Please design the fixed core of a small outrunner motor: it holds the stator and both shaft bearings, and bolts to the airframe. We need 160,000 a year.

Datum: mounting face z = 0, motor axis upward. The airframe has 3.2 mm holes through a 1.6 mm seat at (±8, 0) and (0, ±9.5). The stator has a 9 mm bore and sits from z = 13 to 21. Below it the windings leave 12 mm free round the axis. Two ball bearings, 3 x 7 x 3, lie at z = 0 to 3 and z = 19.5 to 22.5; their inner rings, 4.3 across, must turn freely. The rotor, 28 across, spins from z = 11.5 up.

The propeller pulls upward with 5.4 N, and the stator sees 0.083 N m. The windings get warm, and air should pass through to them. Outdoor use.

Heat, and two bearing seats in line, call for metal. At 160,000 a year I die-cast it in aluminium A380 with its vents, then turn the fits and tap the holes.

The flange is 25 mm across and 4.5 mm thick, so an M3 x 6 screw through the 1.6 mm seat engages 4.4 mm. Four drafted vents, 3.6 mm at the face, lie between the screws.

A 10.5 mm neck ends in a shoulder at z = 13 for the stator. Above it the tube is 8.96 mm, which leaves 0.04 mm for adhesive. The bond sees only 0.083 N m / 4.5 mm = 18 N over 226 mm², or 0.08 MPa.

Both bearing seats are 6.99 mm, a light press on the outer rings, and 3 mm deep. The 5.6 mm bore between them leaves a 0.7 mm shoulder and clears the inner rings. The tube wall is thinnest at the upper seat, about 1 mm.

CAD program (build123d, mm):

```python
"""Motor base."""

import math
from build123d import *

DRAFT = 0.6
MOTOR_HOLES = [(8, 0), (0, 9.5), (-8, 0), (0, -9.5)]  # M3 in pairs 16 and 19 apart
BASE_D, BASE_T, BASE_NECK, BASE_TUBE, BASE_BORE, BASE_TOP = 25, 4.5, 10.5, 9, 5.6, 22.5
BASE_VENT_AT, BASE_VENT = 8.9, 3.6
BEARING_D = 7
BEARING_W = 3
STATOR_Z = 13
BOND = 0.04
BEARING_SEAT = BEARING_D - 0.01


def post(d, z0, z1, draft=DRAFT):
    """A round post, d across at z0, that grows by the draft toward z1."""
    way = math.copysign(1, z1 - z0)
    return Solid.make_cone(d / 2, d / 2 + abs(z1 - z0) * math.tan(math.radians(draft)), abs(z1 - z0), Plane((0, 0, z0), x_dir=(1, 0, 0), z_dir=(0, 0, way)))


def rod(d, z0, z1):
    return Solid.make_cylinder(d / 2, abs(z1 - z0), Plane((0, 0, min(z0, z1))))


with BuildPart() as base:
    add(post(BASE_D, BASE_T, 0, 2))
    add(rod(BASE_NECK, BASE_T, STATOR_Z))
    add(rod(BASE_TUBE - BOND, STATOR_Z, BASE_TOP))  # the stator is bonded on
    chamfer(base.edges().sort_by(Axis.Z)[-1], 0.3)
    add([rod(BASE_BORE, 0, BASE_TOP), rod(BEARING_SEAT, 0, BEARING_W), rod(BEARING_SEAT, BASE_TOP - BEARING_W, BASE_TOP)], mode=Mode.SUBTRACT)
    chamfer([e for e in base.edges().filter_by(GeomType.CIRCLE) if abs(e.radius - BEARING_SEAT / 2) < 0.01 and min(e.center().Z, BASE_TOP - e.center().Z) < 0.01], 0.3)
    with PolarLocations(BASE_VENT_AT, 4, 45):
        add(post(BASE_VENT, 0, BASE_T, 3), mode=Mode.SUBTRACT)
    with Locations(*MOTOR_HOLES):
        add(rod(3, 0, BASE_T), mode=Mode.SUBTRACT)  # M3

result = base.part
```
